The main landing gear of a 23 kg aircraft hangs from one horizontal plate inside the belly. That plate is yours.

It lies between two upright frames, each 4 mm thick, whose facing sides stand 76 mm apart. Take the front one as y = 0 and the centreline as x = 0. The frames have slots 20.2 mm wide and 9.2 mm high at x = ±45. The fuselage leaves 180 mm of width at this height.

Four posts come up from below at x = ±60, y = 15 and 63. Each has a 16 mm shoulder that pushes on the underside and a 9 mm spigot, 9 mm long, that goes through. Threaded bars, 14 mm wide, lie on top along each pair and pull the posts tight, metal on metal against the spigots' ends.

A hard landing pushes up with 720 N over the four posts. The bay can be damp. Build rate: five a year.

Each post brings 180 N. Its shoulder bears on the ring between 16 and 9.2 mm, 135 mm², so the pressure is 1.3 MPa. Birch plywood carries that, bonds well to the frames and is cut by laser in one pass. Varnish keeps it dry.

The posts stand only 15 and 13 mm from the frames, so bending is slight. 360 N × 15 mm on the 100 mm of wood beside the middle window gives 4 MPa at 9 mm thickness. If the tabs alone carried the plate, each 20 × 9 mm tab would see 1 MPa in shear. I keep the 9 mm because the slots and the spigots are made for it, and because landings repeat.

The spigot holes are 9.2 mm, which places the posts to 0.2 mm; the bars, tight on the spigots' ends, keep them from rocking. At that stress the middle can spare a 56 × 36 mm window with 12 mm corners, which saves mass.

The part in CadQuery (millimetres):

```python
"""Gear plate. Its underside is z = 0; the front frame's facing side, y = 0 in the brief, lies at y = 354 here."""

import cadquery as cq

FRAME_T = 4
SLOT_PLAY = 0.2
GEAR_FRAME_Y, AFT_FRAME_Y = 350, 430  # front faces
TAB_W = 20
GEAR_PLATE = (196, 9, 78, 45)
MAIN_Y = 393
BOW_PITCH = (120, 48)
POST_SPIGOT = 9
front = GEAR_FRAME_Y + FRAME_T
rear = AFT_FRAME_Y
width, length, radius = 56, 36, 12

_, thickness, half, pitch = GEAR_PLATE

plate = cq.Workplane("XY", origin=(0, front, 0)).box(
    2 * half, rear - front, thickness, centered=(True, False, False)
)
tabs = (
    cq.Workplane("XY", origin=(0, (front + rear) / 2, 0))
    .pushPoints([(-pitch, 0), (pitch, 0)])
    .rect(TAB_W, rear - front + 2 * FRAME_T)
    .extrude(thickness)
)
holes = (
    cq.Workplane("XY", origin=(0, MAIN_Y, 0))
    .rarray(*BOW_PITCH, 2, 2)
    .circle((POST_SPIGOT + SLOT_PLAY) / 2)
    .extrude(thickness)
)
window = (
    cq.Workplane("XY", origin=(0, MAIN_Y, 0))
    .rect(width, length)
    .extrude(thickness)
    .edges("|Z")
    .fillet(radius)
)

result = plate.union(tabs).cut(holes).cut(window)
```
